Each finger of a servo claw is a pair of these, laid face to face; the other finger uses the same pair turned over. The yearly need is 80,000.

Put the origin on the guide links' pivot, X towards the tip, Y away from the other jaw. The crank's pivot is at (-19, 8.45). Both pivots are 3.96 mm ground shoulders. With the jaws shut, the two fingers must meet on the line y = -6, and only at their gripping faces.

Keep the tip within x = 40. With the claw wide open, a fixed edge lies 4.87 mm from the crank's pivot, on its -X side.

The worst load is 57 N, pushing the gripping face outward, about 28 mm ahead of the origin. The finger holds smooth blocks and bottles of up to 0.3 kg. The two pieces must act as one. Total thickness of the pair: up to 5.65 mm with coats, which are 0.06 to 0.1 mm of powder on every face and edge. The shoulder at the crank's pivot sets this: it is 8.95 mm long at its shortest, and also carries a 0.5 mm washer and the crank, up to 2.8 mm thick with its coats.

Turning one shape over for the other jaw means one die for all 80,000. That is why both faces carry lead-ins at the 4 mm reamed pivots. The sheet is 2.5 mm 6061-T6, so a pair is 5 mm thick when bare. Sheets 0.1 mm over size and 0.1 mm of powder on all four faces make it 5 + 0.2 + 0.4 = 5.6 mm at most, which fits with 0.05 mm to spare.

The heel is a 4.5 mm radius round the crank's pivot, which clears the fixed edge by just under 0.4 mm before coats. Powder on both edges can leave just under 0.2 mm. About a third of a degree of crank uses that up, which is less than a hobby servo's own error, so its open end must be set a degree short of wide open. That costs under 0.5 mm of opening.

From x = 24.3 to 32 the edge drops to y = -6 and forms the pad. Behind it the throat stays back, so that only the pads meet. Five notches, 1.4 mm apart and 0.4 mm deep, give the pad some bite on soft things. Smooth ones are held by friction alone: at an assumed 0.3, a load of 0.3 kg needs 4.9 N from each pad. The servo's lasting torque, estimated at 0.4 N m, gives 6.4 N with the jaws nearly shut, or about 5.8 N if teeth and pivots take a tenth, so the load slips there if the friction is under about 0.25. Powder on a smooth or wet bottle may give less, so try it before the die is made. If the bottle slips, the pads need 0.5 mm of rubber in place of the notches, with the edge set back to y = -5.5.

The neck is weakest near x = 6, where it is 4.7 mm deep. There 57 N acts at 22 mm, and the pair sees about 70 MPa, far below yield. A 3.3 mm hole near the tip takes an M3 screw, which stops the two plates from sliding on each other.

The part in build123d (millimetres):

```python
"""Finger plate. Two make a finger; they are turned over for the right jaw."""

import math
from build123d import *

GEAR_CENTRES = 27.5
GEAR_Y = GEAR_CENTRES / 2
GUIDE_X, GUIDE_Y = 19, 5.3
PLATE = 2.5
PIVOT_HOLE = 4  # reamed and left bare; it runs greased on a screw's ground shoulder
CLOSE_HOLE = 3.3
EDGE = 0.3  # lead-in chamfers
CORNER_R = 0.8
RIM_R = 0.3  # the blanks' edges, rolled over by die and tumbler
HEEL, HEEL_R = (-GUIDE_X, GEAR_Y - GUIDE_Y), 4.5
PAD_Y = -6
PAD_START, FINGER_END = 24.3, 32
PAD_MIDDLE = (PAD_START + FINGER_END) / 2
FINGER_THROAT = [(-2.6, -3.8), (2.7, -4.2), (6.2, -1.1), (19.9, -1.7)]
FINGER_BACK = [(FINGER_END, -2.2), (28.2, 2.3), (3.8, 3.7)]
TIP_SCREW = (26.8, -2.7)
NOTCHES, NOTCH_PITCH, NOTCH_WIDTH, NOTCH_DEPTH = 5, 1.4, 1.1, 0.4
PAD_CORNER_R = 0.4


def polar(radius, degrees):
    return radius * math.cos(math.radians(degrees)), radius * math.sin(math.radians(degrees))


def tangent_point(centre, radius, point, side):
    """Where a line from point touches the circle, to the left (1) or right (-1) as seen from its centre."""
    dx, dy = point[0] - centre[0], point[1] - centre[1]
    x, y = polar(radius, math.degrees(math.atan2(dy, dx) + side * math.acos(radius / math.hypot(dx, dy))))
    return centre[0] + x, centre[1] + y


def at_points(vertices, points):
    return [v for v in vertices if any(math.dist((v.X, v.Y), p) < 0.01 for p in points)]


def mouths(part, places):
    """The rims of the holes at these places, lower and upper."""
    circles = part.edges().filter_by(GeomType.CIRCLE).filter_by(lambda e: e.is_closed)
    return circles.filter_by(lambda e: any(math.dist((e.arc_center.X, e.arc_center.Y), at) < 0.01 for at in places)).group_by(Axis.Z)


def rims(part):
    """The edges round both faces of a flat piece."""
    levels = part.edges().group_by(Axis.Z)
    return [*levels[0], *levels[-1]]


pad, pivots = [(PAD_START, PAD_Y), (FINGER_END, PAD_Y)], [(0, 0), HEEL]
corners = [*FINGER_THROAT, *pad, *FINGER_BACK]
heel_in = tangent_point(HEEL, HEEL_R, corners[0], -1)
heel_out = tangent_point(HEEL, HEEL_R, corners[-1], 1)
with BuildPart() as finger:
    with BuildSketch() as outline:
        with BuildLine():
            Polyline(heel_in, *corners, heel_out)
            ThreePointArc(heel_out, (HEEL[0] - HEEL_R, HEEL[1]), heel_in)
        make_face()
        fillet(at_points(outline.vertices(), FINGER_THROAT + FINGER_BACK), CORNER_R)
        fillet(at_points(outline.vertices(), pad), PAD_CORNER_R)
        with Locations((PAD_MIDDLE, PAD_Y)), GridLocations(NOTCH_PITCH, 0, NOTCHES, 1):
            Polygon((-NOTCH_WIDTH, -NOTCH_DEPTH), (NOTCH_WIDTH, -NOTCH_DEPTH), (0, NOTCH_DEPTH), align=None, mode=Mode.SUBTRACT)
    extrude(amount=PLATE)
    fillet(rims(finger), RIM_R)
    with Locations(TIP_SCREW):
        Hole(CLOSE_HOLE / 2)
    with Locations(*pivots):
        Hole(PIVOT_HOLE / 2)
    lower, upper = mouths(finger, pivots)
    chamfer([*lower, *upper], EDGE)

result = finger.part
```
